When a drone's arm is folded down for transport, something under the hub has to catch it. Design that stop. Datum: the fold's axis; x outward, z up.

- Hub plate: 1.5 mm thick, underside at z = -11.5, straight edge at x = -11, chamfered by 0.3 mm above and below.
- The arm's fork stands on the plate. Outboard of x = -12 its cheeks leave a gap 18 mm wide.
- An M3×16 screw comes down at x = -19.5 on the centre plane, through 4 mm of fork and plate.
- The arm ends in a round sleeve, 26 mm in diameter, starting 8 mm from the fold's axis. The sleeve's axis passes 4 mm from the fold's axis, on the arm's upper side.
- The arm must rest 67.5° below level.
- Load: a hand pushing the motor inward with 50 N, 354 mm from the fold.
- Used outdoors; 160 a year.

A hand at the motor makes 50 × 354 = 17.7 N m. The sleeve meets the stop about 14 mm from the fold, so the stop takes some 1,260 N. A flat face would touch the round sleeve along a line. I give the stop a shallow hollow of the sleeve's own radius, which bears on roughly 10 × 11 mm, or 11 MPa. The stop's lower corner is rounded by 2 mm, as the hollow would otherwise end there in an acute edge that digs into the sleeve.

Most of this force points inward, and one M3 screw shouldn't take it in shear. A lip therefore rises in front of the plate and bears on its edge. PA12 is too weak for this: 0.92 × 1,260 = 1,160 N on 17 × 0.9 mm of flat edge makes 76 MPa, and the section at the screw, bent by some 14.5 N m, sees about 66 MPa, while PA12 bears about 48 MPa. So I make the stop of aluminium 6061-T6, which yields at 240 MPa, over three times either stress. It weighs about 15 g, where PA12 would weigh 5 g. At 17 mm wide, the stop leaves 0.5 mm to each cheek of the fork.

The body is 10.5 mm deep. A 9 mm counterbore, 3.5 mm deep, takes the washer and most of the lock nut, so the 16 mm screw just fills the nut.

In PA12, slanted hollow, lip and counterbore would come out of one print without tooling; in aluminium they are milled. Aluminium can mark the sleeve, so the hollow is smoothed and its edges, all blunt, are deburred. The stop is then anodised for its use outdoors.

CAD program (CadQuery, mm):

```python
"""Fold stop, milled from aluminium 6061-T6 and anodised."""

import cadquery as cq

M3_CLEAR = 3.2
HUB_Z = 464.5
HUB_APOTHEM = 160
FOLD_R, FOLD_Z, FOLD_DROP, DIHEDRAL = 171, 476, 4, 2.5
SLEEVE_D = 26
SLEEVE_X = (8, 39)
FORK_BACK = -35
FORK_FLOOR = -7.5
FOLD_END, STOP_W, STOP_H, STOP_SCREW_X = 70, 17, 10.5, -19.5  # FOLD_END is counted from flight, where the arm rises by DIHEDRAL
STOP_SINK_D, STOP_SINK = 9, 3.5  # takes the washer, the lock nut and its socket


def make_fold_stop():
    """The origin is on the fold's axis, x outward and z up. Bolted under the hub plate, with a lip on its edge. The folded arm's sleeve lies in its hollow."""
    top, edge = HUB_Z - FOLD_Z, HUB_APOTHEM - FOLD_R
    low, lip = top - STOP_H, FORK_FLOOR - 1
    folded = (
        cq.Workplane("YZ", origin=(SLEEVE_X[0] - 0.5, 0, FOLD_DROP))
        .circle(SLEEVE_D / 2)
        .extrude(SLEEVE_X[1])
        .rotate((0, 0, 0), (0, 1, 0), FOLD_END - DIHEDRAL)
    )
    part = (
        cq.Workplane("XZ")
        .polyline([
            (FORK_BACK, top),
            (edge, top),
            (edge, lip),
            (-8.5, lip),
            (-3.5, -12),
            (0.5, low),
            (STOP_SCREW_X - STOP_SINK_D, low),
            (FORK_BACK, top - 3),
        ])
        .close()
        .extrude(STOP_W / 2, both=True)
    )
    part = part.edges("|Y and <Z").edges(">X").fillet(2)  # round below, where the hollow would end in an acute edge
    part = part.edges("|Y and <Z").edges("<X").fillet(3)
    below = cq.Plane(origin=(STOP_SCREW_X, 0, low), xDir=(1, 0, 0), normal=(0, 0, -1))
    return (
        part.cut(folded)
        .copyWorkplane(cq.Workplane(below))
        .cboreHole(M3_CLEAR, STOP_SINK_D, STOP_SINK, depth=STOP_H)
    )


result = make_fold_stop()
```
